Leads rise through an upright aluminium tube, 394 mm inside, to a camera that pans to and fro. They must be gripped at the tube's foot, so that they twist only above that point. Design the support for the grip. Datum: the tube's axis.

- An M16 cable gland, 19 mm across its hexagon, stands on the axis and holds three 3 mm leads.
- Two more leads, 3 and 5 mm thick, pass at 55 and 150 mm from the axis on one side, each in a 16 mm snap-in grommet for 3 mm sheet.
- Leave the tube open on both sides of the support, wide enough for an arm.
- A tug on the leads may reach 30 N.
- It must not turn or come loose as the camera pans.
- Indoors, out of sight.
- Ten a year.

Three cable points on one diameter ask for no more than a straight bar across the tube. At 40 mm wide, it leaves an opening about 177 mm deep on either side for an arm.

It is laser-cut from 3 mm 5052-H32, the thickness the grommets clip into. The ends follow the tube's curve with 0.2 mm of clearance, so the bar drops in and is welded to the wall. Welded ends can't turn or work loose.

The gland has a 16.5 mm hole in the middle; the grommets have 16 mm holes at 55 and 150 mm. The gland's hole is the weakest point under a tug. With both ends fixed, 30 N gives 30 × 394 / 8 = 1,480 Nmm there. On the 23.5 mm of width left, that is about 42 MPa, so the flat strip needs no stiffening fold.

The part in build123d (millimetres):

```python
"""Cable bar."""

from collections import namedtuple
from build123d import *

SKIN, SHEET = 2, 3  # the tube's wall; the bar's thickness
Z = Vector(0, 0, 1)
HIGH = (Align.CENTER, Align.CENTER, Align.MAX)
TURRET_D = 398
STUD = (16, 1.5)
CABLE_BAR = 40
CABLE_BAR_WAYS = (55, 150)
CABLE_HOLE = 16
Drill = namedtuple("Drill", "at along d depth tap pitch thread ream", defaults=(0, 0, 0, False))


def spot(place, *point):
    """A point of that place, in the coordinates round it."""
    return (place * Pos(*point)).position


def way(place, direction):
    return spot(place, *direction) - place.position


def facing(origin, normal, x=None):
    return Location(Plane(origin, x_dir=x, z_dir=normal))


def level(z):
    return Pos(0, 0, z)


def drilled(face, spots, d, depth, ream=False):
    """Plain holes that go into a face, against its normal."""
    return [Drill(spot(face, *s), way(face, -Z), d, depth, ream=ream) for s in spots]


def sink(holes):
    """Cuts drilled and tapped holes from the part that is being built."""
    for size in sorted({h[2:] for h in holes}):
        d, depth, tap, _, thread, ream = size
        with Locations(*[facing(h.at, -h.along) for h in holes if h[2:] == size]):
            if tap:
                Cylinder(tap / 2, thread, align=HIGH, mode=Mode.SUBTRACT)
            if depth > thread:
                Cylinder(d / 2, depth, align=HIGH, mode=Mode.SUBTRACT)
            if depth > thread > 0 or ream:
                with Locations((0, 0, -depth)):
                    Cone(0, d / 2, 0.3 * d, align=HIGH, mode=Mode.SUBTRACT)


with BuildPart() as part:
    with BuildSketch():
        Circle(TURRET_D / 2 - SKIN - 0.2)
        Rectangle(TURRET_D, CABLE_BAR, mode=Mode.INTERSECT)
    extrude(amount=SHEET)
    sink(drilled(level(SHEET), [(0, 0)], STUD[0] + 0.5, SHEET) + drilled(level(SHEET), [(x, 0) for x in CABLE_BAR_WAYS], CABLE_HOLE, SHEET))

result = part.part
```
